A fixed ring closes each side of a ball bearing and carries its rubber lip. Distances are from the ball plane, outward.

- It sits in the outer ring: an 81.6 mm bore with a shoulder at 9.5 mm. An 82.8 mm groove runs from the shoulder to 10.6 mm, then slopes at 45 degrees back to the bore at 11.2 mm. The ring ends at 12 mm.
- It must stay in against 1 bar of grease, about 210 N on it and its lip, without loose fasteners.
- The rubber is bonded round its inner edge, which must be at 68 mm diameter, and is 0.8 mm thick on each face. The ball cage can come to 8.15 mm.
- A slinger, 74.8 mm across, turns in front of it with its rim reaching in to 10.5 mm. The gap between them should be narrow, but they must not touch.
- 120,000 a year, for dusty and wet places.

I press it from 0.4 mm DC01 strip: blanked, formed and pierced, with a black phosphate coat for the rubber to bond to.

The web lies at 9.5 mm, level with the shoulder. With its rubber on, it still clears the cage by 0.55 mm. From the web a wall rises at 75.8 mm diameter, 0.5 mm outside the slinger, whose rim also ends 0.6 mm above the web. That bent gap is the first barrier to dirt.

Beyond the wall the sheet folds over into an open channel that rests on the shoulder. Its outer edge starts upright, 81.4 mm across, and drops into the bore. A roller running in the channel then turns the edge outward by 45 degrees. It stands 0.56 mm deep in the groove, square to the sloping flank, so shape bears the 210 N or so of grease pressure. Inside bend radii equal the sheet's thickness.

The model, in FreeCAD:

```python
"""Seal case. As fitted: the channel lies on the ring's shoulder, and a roller running in it has wedged the edge under the groove's flank."""

import math
import FreeCAD as App
import Part
from FreeCAD import Vector

SEAL_SEAT_D = 81.6
SEAL_SEAT_Z = 9.5
CASE_T, CASE_BEND, CASE_TOP = 0.4, 0.4, 12
CASE_FOLD = 2 * CASE_BEND + CASE_T  # from wall to wall of a fold
CASE_D = SEAL_SEAT_D - 0.2  # as pressed it drops into its seat
CASE_WALL_D = CASE_D - 4 * CASE_FOLD - 2 * CASE_T
CASE_WEB_Z, CASE_HOLE = SEAL_SEAT_Z, 68  # the web leaves room for the cage
CRIMP_L, CRIMP_ANGLE = 0.8, 45  # the upright edge, and how far it is rolled outward


def polar(length, angle):
    """A vector in the XZ plane, its angle in degrees from +x towards +z."""
    return Vector(length * math.cos(math.radians(angle)), 0, length * math.sin(math.radians(angle)))


def case_line(hole=CASE_HOLE, crimp=0, side=0):
    """The seal case's middle line: web, crown, and an open channel whose outer edge is rolled outward by crimp degrees.

    With side, the edges of the parallel line that far to its left."""
    bend, web, crown = CASE_FOLD / 2, CASE_WEB_Z + CASE_T / 2, CASE_TOP - CASE_T - CASE_FOLD
    end, heading = Vector(CASE_WALL_D / 2 - CASE_BEND, 0, web + side), 0
    line = [Part.LineSegment(Vector(hole / 2, 0, web + side), end).toShape()]
    for turn, length in ((90, crown - CASE_WEB_Z), (-180, crown - SEAL_SEAT_Z), (180 - crimp, CRIMP_L + bend * math.radians(crimp))):
        radius = bend - math.copysign(side, side * turn)
        inward = heading + math.copysign(90, turn)
        center = end + polar(radius, inward)
        middle = center - polar(radius, inward + turn / 2)
        start = center - polar(radius, inward + turn)
        line.append(Part.Arc(end, middle, start).toShape())
        heading += turn
        end = start + polar(length, heading)
        line.append(Part.LineSegment(start, end).toShape())
    return line


thickness = CASE_T

left = case_line(crimp=CRIMP_ANGLE, side=thickness / 2)
right = case_line(crimp=CRIMP_ANGLE, side=-thickness / 2)
hole_end = Part.LineSegment(right[0].Vertexes[0].Point, left[0].Vertexes[0].Point).toShape()
crimp_end = Part.LineSegment(left[-1].Vertexes[-1].Point, right[-1].Vertexes[-1].Point).toShape()
profile = Part.Face(Part.Wire(left + [crimp_end] + right[::-1] + [hole_end]))
ring = profile.revolve(Vector(0, 0, 0), Vector(0, 0, 1), 360)

result = ring
Part.show(result)
```
